In a pipette's drive, a lead screw moves up and down without turning. This part sits on the screw's lower end, stops it from turning and pushes a round rod below it, whose flat end is 3.5 mm across and which may swivel. The screw has a head 5 mm across flats and 2 mm high on a 3 mm shank. The part travels 22.8 mm in a drafted bore that narrows from 11.0 mm at the bottom of the travel to 10.4 mm at the top. Two opposite keyways there narrow from 2.9 to 2.4 mm wide and from 14.0 to 13.4 mm across. The stops are a ring of 9.2 mm inside diameter below and a ceiling with a 6.8 mm hole above. The push reaches 50 N and the screw's torque 23 N mm. 12,000 are needed a year.

A loose joint between screw and slider would show up as volume error, so I mould the slider round the screw's head. The hexagon takes the torque, and 1 mm of acetal above and below it holds the head in. The push goes through the lower layer straight into the rod: 50 N on 9.6 mm² is 5 MPa.

Acetal slides well in the bore. The body is 10.2 mm across and 4 mm high, so it has about 0.15 mm of room all round at the bore's narrow end and still lands on both stops. Two keys, 2.2 mm wide, reach out to 13 mm across. At 23 N mm each carries only about 2 N.

Because the keyways have draft, the keys have most play at the bottom: 3.3° each way. On the 0.794 mm lead that is 0.014 mm of lost motion at a reversal, which I accept. The sides have draft for the mould.

CAD program (FreeCAD, mm):

```python
"""Slider. Moulded round the lead screw's head."""

import math

import FreeCAD as App
import Part
from FreeCAD import Vector

DRAFT = 0.6
UP = Vector(0, 0, 1)
LEAD_BLANK = 3
HEX = 5
HEX_H = 2
HEX_Z = 1
SLIDER_H = 4
SLIDER_D = 10.2
KEY_W = 2.2
KEY_R = 6.5

ORIGIN = Vector(0, 0, 0)
inset = SLIDER_H * math.tan(math.radians(DRAFT))

# The key's sides meet the round body at (corner_x, +-half_w)
radius = SLIDER_D / 2
half_w = KEY_W / 2
corner_x = math.sqrt(radius**2 - half_w**2)
corner_angle = math.degrees(math.asin(half_w / radius))

# Round body on one side of the key
body = Part.makeCone(radius, radius - inset, SLIDER_H, ORIGIN, UP, 180 - 2 * corner_angle)
body.rotate(ORIGIN, UP, corner_angle)

# Web from the centre to the key, with the draft rounding the inner corners
web = Part.Face(Part.makePolygon([
    ORIGIN,
    Vector(corner_x, -half_w, 0),
    Vector(corner_x, half_w, 0),
    ORIGIN,
])).extrude(UP * SLIDER_H)
for y in (-half_w, half_w):
    web = web.cut(Part.makeCone(0, inset, SLIDER_H, Vector(corner_x, y, 0)))

# Key outside the round body, drafted along the wedge's y, then stood up
key = Part.makeWedge(
    corner_x, 0, -half_w, -half_w + inset, corner_x,
    KEY_R, SLIDER_H, half_w, half_w - inset, KEY_R - inset,
)
key.rotate(ORIGIN, Vector(1, 0, 0), 90)

half = [body, web, key]
other_half = [piece.rotated(ORIGIN, UP, 180) for piece in half]
slider = body.multiFuse([web, key] + other_half).removeSplitter()

# Pocket for the lead screw's head, and the hole for its blank
hex_r = HEX / 2 / math.cos(math.pi / 6)
hex_points = [
    Vector(hex_r * math.cos(i * math.pi / 3), hex_r * math.sin(i * math.pi / 3), HEX_Z)
    for i in range(6)
]
head = Part.Face(Part.makePolygon(hex_points + hex_points[:1])).extrude(UP * HEX_H)
blank = Part.makeCylinder(LEAD_BLANK / 2, SLIDER_H, Vector(0, 0, HEX_Z + HEX_H / 2))
slider = slider.cut(head).cut(blank)

result = slider
Part.show(result)
```
